Behind the beam of a dispensing robot a cable chain, 28 mm wide, 18 high and under 0.5 kg with its cables, lies down and lifts off again as the head travels, and this part carries it. From the middle of the beam's top rear edge (x right, y rearward, z up), the beam has M3 threads at x −180, −60, 60 and 160, y −15.5; a cable grommet 26 mm across stands at x 194, y −34.75, and column caps rise 2 mm above the beam beyond x ±220. The chain's centreline is at y 33, it lies from x 187 leftward to the left column, and its fixed end takes M3 screws at x 172 and 181; 300 a year.

The load is only a few newtons, but it lies wholly behind the beam, so the shelf is a cantilever 51.5 mm deep. A 1.5 mm sheet of 5052-H32, laser cut with one bend, is enough.

The bend turns up a 12 mm lip along the rear. It stiffens the free edge, and it keeps the chain from walking off: its inner face is 3 mm behind the chain.

The shelf runs from x −219, 1 mm inside the left column's cap, to x 190, just past the chain's fixed end. Its front edge is at y −21.5, which clears the grommet by 0.8 mm and leaves 6 mm of sheet ahead of the screw centres.

Sheet this thin holds no useful M3 thread, so the chain's two holes are 4.2 mm, for self-clinching nuts pressed in from below. The edges are broken in the tumbler, and the part is anodised.

CAD program (FreeCAD, mm):

```python
"""Chain shelf. Its lip stiffens it and keeps the chain on; z from the beam's top, x from its middle; the beam's rear edge is at y 438.5."""

import math

import FreeCAD as App
import Part
from FreeCAD import Vector

CLEARANCE = {3: 3.4, 4: 4.5, 5: 5.5, 6: 6.6, 8: 9}  # ISO 273 medium
CLINCH_HOLE = {3: 4.2, 4: 5.4}
SHEET, SHEET_R = 1.5, 1.5
WALL_TOP = 36.5
COLUMN_Y = 340
BEAM_WEB_Y = COLUMN_Y + WALL_TOP
BEAM_PORT_ZS = (-8, -46.5)
BOLT_YS = [BEAM_WEB_Y - z for z in BEAM_PORT_ZS]
CHAIN_X = 158
CHAIN_Y = 471.5
SHELF_XS, SHELF_YS, SHELF_LIP, SHELF_SCREW_XS = (-219, 190), (417, 490), 12, (-180, -60, 60, 160)  # carries the chain behind the beam
CHAIN_SCREWS = (14, 23)

SHELF_SCREWS = [(x, BOLT_YS[1]) for x in SHELF_SCREW_XS]
CHAIN_END_SCREWS = [(CHAIN_X + x, CHAIN_Y) for x in CHAIN_SCREWS]

front, rear = SHELF_YS
left, right = SHELF_XS
outer_r = SHEET_R + SHEET
bend = Vector(left, rear - outer_r, outer_r)


def bend_points(radius):
    """Start, middle and end of the bend's arc, from the shelf to the lip."""
    diagonal = radius * math.sqrt(0.5)
    return [bend + Vector(0, y, z) for y, z in ((0, -radius), (diagonal, -diagonal), (radius, 0))]


outer = bend_points(outer_r)
inner = bend_points(SHEET_R)
front_bottom = Vector(left, front, 0)
front_top = Vector(left, front, SHEET)
lip_outer = Vector(left, rear, SHELF_LIP)
lip_inner = Vector(left, rear - SHEET, SHELF_LIP)

section = Part.Wire([
    Part.LineSegment(front_bottom, outer[0]).toShape(),
    Part.Arc(*outer).toShape(),
    Part.LineSegment(outer[2], lip_outer).toShape(),
    Part.LineSegment(lip_outer, lip_inner).toShape(),
    Part.LineSegment(lip_inner, inner[2]).toShape(),
    Part.Arc(*inner[::-1]).toShape(),
    Part.LineSegment(inner[0], front_top).toShape(),
    Part.LineSegment(front_top, front_bottom).toShape(),
])
shelf = Part.Face(section).extrude(Vector(right - left, 0, 0))

for d, spots in ((CLEARANCE[3], SHELF_SCREWS), (CLINCH_HOLE[3], CHAIN_END_SCREWS)):
    for x, y in spots:
        shelf = shelf.cut(Part.makeCylinder(d / 2, SHEET, Vector(x, y, 0)))

result = shelf
Part.show(result)
```
